A 6.2 kg battery, 173 x 116 mm in plan, is lowered by a gloved hand through a drone's sheet-metal frame, and this part must guide it in and keep it off the cut edges. Take the opening's centre and the lower plate's underside as datum. That plate is 2 mm thick, with an opening of 179.4 x 122.4 mm and 3.4 mm holes at 100 mm to each side and 48 mm fore and aft. An upper plate ends in a cut edge 61.2 mm ahead of the centre, between 50.5 and 52.5 mm up and straight for 111 mm to each side. A tank stands on that plate from 72 mm ahead of the centre; behind the edge the space above is open. The pack may lean on the part with its whole weight. Expect dust and splashed pesticide, and 300 pieces a year.

Two edges at different heights have to be covered, and the pack should find its way in without being aimed. One thin-walled piece can do both. At 300 a year a mould isn't worth its cost, so it is printed from PA12 powder, which is tough and slides well.

The inside is 175.2 x 118.2 mm, 1.1 mm clear of the pack all round. The 1.5 mm wall lines the lower opening with 0.6 mm of play and rises to 18 mm. Over its last 10 mm the sides and back flare out by 6 mm as a funnel. A play of 0.2 mm would be too little for a print: powder-printed PA12 strays by about 0.3%, which is 0.5 mm over the 178 mm length, and that play would take up only 0.4 mm in all. The 0.6 mm takes up 1.2 mm, so a large print still goes in with 0.7 mm to spare.

A flare that low would be no use at the front, because the pack meets the upper plate's edge first. Instead a tongue 164 mm wide goes straight up past that edge and then leans forward over the plate, so the pack slides down it. A tongue of 120 mm would be too narrow for a pack 173 mm wide. When the pack pressed it against the plate, the bare edge on either side would lie only 1.5 mm ahead of its face, and a pack turned by 7° would catch a front corner there. That corner lies within 79 mm of the centre, and the tongue reaches 82 mm, almost to the wall's rounded corners. Four tabs, 2 mm thick, lie on the lower plate and take M3 screws.

CAD program (CadQuery, mm):

```python
"""Bay collar. It lines the plates' edges, and funnels the pack in; z = 0 is the lower plate's underside."""

import cadquery as cq

ARM_Z = 510  # arm axes above the floor
CLEAR = {3: 3.4, 4: 4.5, 5: 5.5}  # clearance holes
CLAMP_GAP = 0.5
PLATE_T = 2
CLAMP_BAR = 24
CLAMP_H = CLAMP_BAR + CLAMP_GAP / 2
LOWER_Z, UPPER_Z = ARM_Z - CLAMP_H - PLATE_T, ARM_Z + CLAMP_H
DECK_Z = UPPER_Z + PLATE_T
BATTERY = (173, 116, 237)
TRAY_PLAY = 1.5
BAY_T = 1.5
BAY_FLARE = (6, 10)
BAY_RIM = 502
BAY_INSET = 0.4  # the wall stands in by this much, as a print may come out 0.3% large
BAY_TONGUE_W = 164  # almost to the wall's rounded corners
BAY_SCREW = (100, 48)
BAY_TAB = (10, 2)


def inset(points, by):
    """An open run of points, moved to its right-hand side."""
    normals = [cq.Vector(b[1] - a[1], a[0] - b[0]).normalized() for a, b in zip(points, points[1:])]
    shifts = [(a + b) * (by / (1 + a.dot(b))) for a, b in zip(normals[:1] + normals, normals + normals[-1:])]
    return [(p[0] + s.x, p[1] + s.y) for p, s in zip(points, shifts)]


TRAY_X = BATTERY[0] / 2 + TRAY_PLAY
BAY = (2 * TRAY_X, BATTERY[1] + 2 * TRAY_PLAY)
BAY_INSIDE = [side - 2 * BAY_INSET for side in BAY]
BAY_SCREWS = [(s * BAY_SCREW[0], t * BAY_SCREW[1]) for s in (1, -1) for t in (1, -1)]


def bent(line, t, radius=1):
    """The section of a sheet whose middle follows the line, bent to an inside radius of so many thicknesses."""
    right, left = inset(line, t / 2), inset(line, -t / 2)
    section = cq.Sketch().polygon([*right, *left[::-1], right[0]])
    for k in range(1, len(line) - 1):
        turns_left = (cq.Vector(*line[k]) - cq.Vector(*line[k - 1])).cross(
            cq.Vector(*line[k + 1]) - cq.Vector(*line[k])
        ).z > 0
        for corner, outside in ((right[k], turns_left), (left[k], not turns_left)):
            nearest = cq.selectors.NearestToPointSelector((*corner, 0))
            section = section.reset().vertices(nearest).fillet((radius + outside) * t)
    return section.reset()


(out, rise), rim, deck = BAY_FLARE, BAY_RIM - LOWER_Z, DECK_Z - LOWER_Z + 2


def funnel(wall):
    """The bay's inside, grown by the wall, with its flare at the rim."""
    sections = [
        cq.Sketch()
        .rect(BAY_INSIDE[0] + 2 * (wall + flare), BAY_INSIDE[1] + 2 * wall + flare)
        .vertices()
        .fillet(5 + wall)
        .reset()
        .moved(cq.Location(cq.Vector(0, flare / 2, z)))
        for z, flare in ((0, 0), (rim - rise, 0), (rim, out))
    ]
    return cq.Workplane("XY").placeSketch(*sections).loft(ruled=True)


tabs = (
    cq.Workplane("XY", origin=(0, 0, PLATE_T))
    .pushPoints([(0, -BAY_SCREW[1]), (0, BAY_SCREW[1])])
    .slot2D(2 * BAY_SCREW[0] + BAY_TAB[0], BAY_TAB[0])
    .pushPoints(BAY_SCREWS)
    .circle(CLEAR[3] / 2)
    .extrude(BAY_TAB[1])
)

front = -(BAY_INSIDE[1] + BAY_T) / 2  # its front wall rises past the upper plate
tongue = (
    cq.Workplane("YZ")
    .placeSketch(bent([(front, rim - rise), (front, deck), (front - out, deck + rise)], BAY_T))
    .extrude(BAY_TONGUE_W / 2, both=True)
)

result = tabs.union(funnel(BAY_T)).cut(funnel(0)).union(tongue)
```
